This housing receives an RJ45 plug, latch downward, in a patch panel, and must hold it against a 75 N pull and a 30 N push with little play. Sizes are from the middle of the mouth's floor at the front: the plug is 11.68 x 6.6 mm, its latch 6.1 then 3.25 mm wide, with 5.89 mm from latch shoulders to the stop faces in its lower corners and 8.23 mm to its nose; the panel's 1.2 mm face has a window from 4.85 mm below to 12.55 mm above, and neighbours stand 15.5 mm away. Behind, a board at 15 mm has 1.3 mm holes at (0, 14.7) and (±3.9, -5.3) and pins 1.2 mm proud at height -3.65; a contact insert, 11.8 x 13.9 mm, stands level with the mouth's floor and fills the rear from 10.5 mm. Its eight springs reach forward to 2.25 mm; they are up to 10.6 mm wide together above the mouth, to a height of 13.35 mm, and 7.7 mm wide where they dip into it. It must be V-0, and 2.4 million are needed a year.

Both plug loads should end in one moulding, so that play does not depend on how parts stack up. I mould it in PC V0.

The mouth is 11.9 x 6.85 mm with a 0.3 mm lead-in. The latch springs out behind the 2 mm front wall, and two stops stand 6.15 mm behind that wall, which leaves 0.26 mm of play. Each stop is about 2.5 mm wide and 1.2 mm high, so 30 N gives 5 MPa. Behind the wall, the nose can then reach 8.49 mm and the insert starts at 8.5, so real plugs must be tried.

Shoulders above and below the nose bear behind the panel's face and carry a pull. Mouth and rear are both open, and the stops taper by 3 degrees, so the mould's halves shut on each other without slides.

Three square pegs, 1.5 mm across corners, crush into the board's holes. A recess 1.5 mm deep clears the pins.

CAD program (CadQuery, mm):

```python
"""Jack housing. It holds a latched plug both ways, between the shoulders behind its front wall and the two stops on its lower rails."""

from math import radians, sqrt, tan
import cadquery as cq

SHEET = 1.2
DRAFT = 0.5
MOUTH_W, MOUTH_H, LEAD_IN = 11.9, 6.85, 0.3
LATCH_STEP, LATCH_NOTCH = (6.25, 1.7), (4.05, 3.3)
JACK_W, NOSE_LOW, NOSE_HIGH = 15.3, -4.6, 12.3
JACK_LOW, JACK_HIGH, JACK_DEPTH, JACK_WALL = -6, 15.3, 15, 2
ROOM_LOW, ROOM_HIGH, RAIL, RAIL_GAP, TAIL_ROOM = -4.4, 14, 1.3, 8.8, 1.5
PLUG_STOP, PLUG_ROOM = 6.15, 8.5                 # from the latch shoulders to the plug's stops, and to the wall beyond its nose
STOP_H, STOP_TAPER = 1.2, 3                      # IEC 60603-7: two stops meet the recesses in the plug's lower corners, beside its latch
PEG_D, PEG_L, PEGS = 1.5, 1.4, [(0, 14.7), (-3.9, -5.3), (3.9, -5.3)]  # square pegs, whose corners crush in their holes
STOP_Y = JACK_WALL + PLUG_STOP
INSERT_Y = JACK_WALL + PLUG_ROOM


def at_depth(y):
    """The plane parallel to the panel's face, y behind it. Its normal points to the front."""
    return cq.Workplane("XZ", origin=(0, y, 0))


def symmetric(half):
    """Corners of the +x half, followed by their mirror image."""
    return half + [(-x, z) for x, z in reversed(half)]


def outline(bands, growth=0):
    """Corners around bands (width, low, high), stacked from the lowest up, with every side moved out by growth."""
    widths = [0] + [width for width, _, _ in bands] + [0]
    half = []
    for (width, low, high), below, above in zip(bands, widths, widths[2:]):
        x = width / 2 + growth
        half.append((x, low - growth if width > below else low + growth))
        half.append((x, high + growth if width > above else high - growth))
    return symmetric(half)


def block(bands, front, back):
    """A straight block between two depths."""
    return at_depth(back).polyline(outline(bands)).close().extrude(back - front)


def drafted(bands, start, end, draft):
    """A block from one depth to another, which narrows on the way if its draft is positive."""
    growth = -abs(end - start) * tan(radians(draft))
    return (
        at_depth(start)
        .polyline(outline(bands)).close()
        .workplane(offset=start - end)
        .polyline(outline(bands, growth)).close()
        .loft(ruled=True)
    )


ROOM_GROWTH = (INSERT_Y - JACK_WALL) * tan(radians(DRAFT))


def pegs(places):
    """Crush pegs that stand on a jack's rear face and enter the board."""
    side = PEG_D / sqrt(2)
    return (
        at_depth(JACK_DEPTH)
        .pushPoints(places)
        .rect(side, side)
        .extrude(-PEG_L)
        .faces(">Y").edges()
        .chamfer(0.2)
    )


def stop_ribs():
    """Two ribs in the corners between a housing's lower rails and its walls. Their taper lets the mould's halves shut on each other."""
    top = STOP_H + PLUG_STOP * tan(radians(STOP_TAPER))
    inner, outer = LATCH_STEP[0] / 2, (MOUTH_W + JACK_WALL) / 2
    width, height = outer - inner, top + RAIL / 2
    narrowing = 2 * PLUG_ROOM * tan(radians(STOP_TAPER))
    return (
        at_depth(JACK_WALL)
        .center((inner + outer) / 2, (top - RAIL / 2) / 2)
        .rect(width, height)
        .workplane(offset=-PLUG_ROOM)
        .rect(width - narrowing, height - narrowing)
        .loft(ruled=True)
        .mirror("YZ", union=True)
    )


housing = drafted([(JACK_W, JACK_LOW, JACK_HIGH)], JACK_DEPTH, 0, DRAFT)

# shoulders above and below the nose bear behind the panel's face
housing = housing.cut(block([(JACK_W, NOSE_HIGH, JACK_HIGH)], 0, SHEET))
housing = housing.cut(block([(JACK_W, JACK_LOW, NOSE_LOW)], 0, SHEET))

# rooms for latch, plug and springs, parted by the plug's four rails
rooms = [
    (MOUTH_W, ROOM_LOW, -RAIL),
    (LATCH_STEP[0], -RAIL, 0),
    (MOUTH_W, 0, MOUTH_H),
    (RAIL_GAP, MOUTH_H, MOUTH_H + RAIL),
    (MOUTH_W, MOUTH_H + RAIL, ROOM_HIGH),
]
housing = housing.cut(drafted(rooms, JACK_WALL, JACK_DEPTH, -DRAFT))
housing = housing.union(stop_ribs())

# the insert seats on the ends of the upper rails and of the stops
insert = [(MOUTH_W + 2 * ROOM_GROWTH, -ROOM_GROWTH, ROOM_HIGH + ROOM_GROWTH)]
housing = housing.cut(drafted(insert, INSERT_Y, JACK_DEPTH, -DRAFT))

# the latch springs out behind the front wall, beside its notch
mouth = [
    (LATCH_NOTCH[0], -LATCH_NOTCH[1], -LATCH_STEP[1]),
    (LATCH_STEP[0], -LATCH_STEP[1], 0),
    (MOUTH_W, 0, MOUTH_H),
]
housing = housing.cut(block(mouth, 0, STOP_Y))  # the mouth runs on into the ribs, and ends at the stops
housing = (
    housing.faces("<Y")
    .edges(cq.selectors.BoxSelector(
        (-MOUTH_W / 2 - 0.5, -1, -LATCH_NOTCH[1] - 0.5),
        (MOUTH_W / 2 + 0.5, 1, MOUTH_H + 0.5),
    ))
    .chamfer(LEAD_IN)
)

# room for the pins that stand proud of the board
housing = housing.cut(block([(JACK_W, ROOM_LOW, -RAIL)], JACK_DEPTH - TAIL_ROOM, JACK_DEPTH))
housing = housing.union(pegs(PEGS))

result = housing
```
